A robot's tool coupling locks by wedging six steel balls behind a ring in the tool's aluminium plate. This part is that ring. Datum: its axis and the face towards the robot, z into the plate.

- Balls bear at 45° on an 83 mm circle at z = 8.5, and pull the ring towards the robot.
- A 75 mm nose enters through it first, slightly off centre.
- Plate pocket: 17.2 mm deep, 118.0 mm across at its floor. The ring must not stand out of it.
- Behind the pocket the plate is open to 90 mm diameter.
- Six M8 screws come through the pocket floor on a 104 mm circle, the first at 40°, and reach 9.2 mm past it.
- A 4 mm dowel stands 6 mm out of the floor at radius 52, 10°.
- Load: 12,000 N all round; 20,100 N on one side at worst.
- 500,000 couplings, coolant splash; grease is allowed.
- 400 a year.

Ball contact on a small patch calls for hardness, so the ring is 100Cr6, turned and tapped soft, then hardened to 58 HRC and ground on the seat and outside. This steel rusts. It is nickel plated, except on the seat, outside and threads, which are greased.

The bore is 76 mm, with a 2 mm lead-in for the nose. Behind a lip that ends at z = 5, a plain 45° cone opens to 90 mm, which puts the ball circle halfway along it. A plain cone lets the balls bear at any angle round the ring.

The outside is 117.94 mm, 0.06 mm under the pocket, and the ring is 17 mm thick, so it lies 0.2 mm deep. With 20,100 N on a sixth of the ring, the section through the screw circle is about 46 mm long after one thread: 20,100 × 10.5 / (46 × 17² / 6) = 95 MPa, which is low for this steel. The dowel hole is 4.3 mm, since it only clocks the ring.

The model, in FreeCAD:

```python
"""Locking race."""

import FreeCAD as App
import Part
from FreeCAD import Vector

LEAD = 0.3  # lead-in of small holes
EDGE = 0.5  # lead-in of bores and spigots, and broken edges
PIN_ROOM = 7
RACE_D, RACE_T, RACE_PLAY = 118, 17, 0.06  # outside and pocket
RACE_BORE, RACE_LEAD, RACE_LIP, SEAT_D = 76, 2, 5, 90  # 45 degree ball seat behind the lip
RACE_CIRCLE = 104
RACE_SCREWS = 6
RACE_ANGLE = 40
RACE_M = 8
RACE_PIN_ANGLE, RACE_PIN_HOLE = 10, 4.3  # clocking dowel

ORIGIN, AXIS_Z = Vector(0, 0, 0), Vector(0, 0, 1)


def led_hole(d, depth, lead=LEAD):
    """The cutter of a hole with a 45 degree lead-in, down from the origin."""
    return half_section([
        (0, -depth), (d / 2, -depth), (d / 2, -lead), (d / 2 + lead, 0), (0, 0)
    ]).revolve(ORIGIN, AXIS_Z, 360)


def half_section(points):
    """The half section of a turned piece, from (radius, z) corners."""
    corners = [Vector(x, 0, z) for x, z in points]
    return Part.Face(Part.makePolygon(corners + corners[:1]))


r, bore, seat = (RACE_D - RACE_PLAY) / 2, RACE_BORE / 2, SEAT_D / 2
race = half_section([
    (bore + RACE_LEAD, 0), (r - EDGE, 0), (r, EDGE), (r, RACE_T - 2 * EDGE), (r - 2 * EDGE, RACE_T),
    (seat, RACE_T), (seat, RACE_LIP + seat - bore), (bore, RACE_LIP), (bore, RACE_LEAD)
]).revolve(ORIGIN, AXIS_Z, 360)

on_circle = Vector(RACE_CIRCLE / 2, 0, RACE_T)
screw_hole = led_hole(RACE_M, RACE_T).translated(on_circle)
for i in range(RACE_SCREWS):
    race = race.cut(screw_hole.rotated(ORIGIN, AXIS_Z, RACE_ANGLE + i * 360 / RACE_SCREWS))
pin_hole = led_hole(RACE_PIN_HOLE, PIN_ROOM).translated(on_circle)
race = race.cut(pin_hole.rotated(ORIGIN, AXIS_Z, RACE_PIN_ANGLE))

result = race
Part.show(result)
```
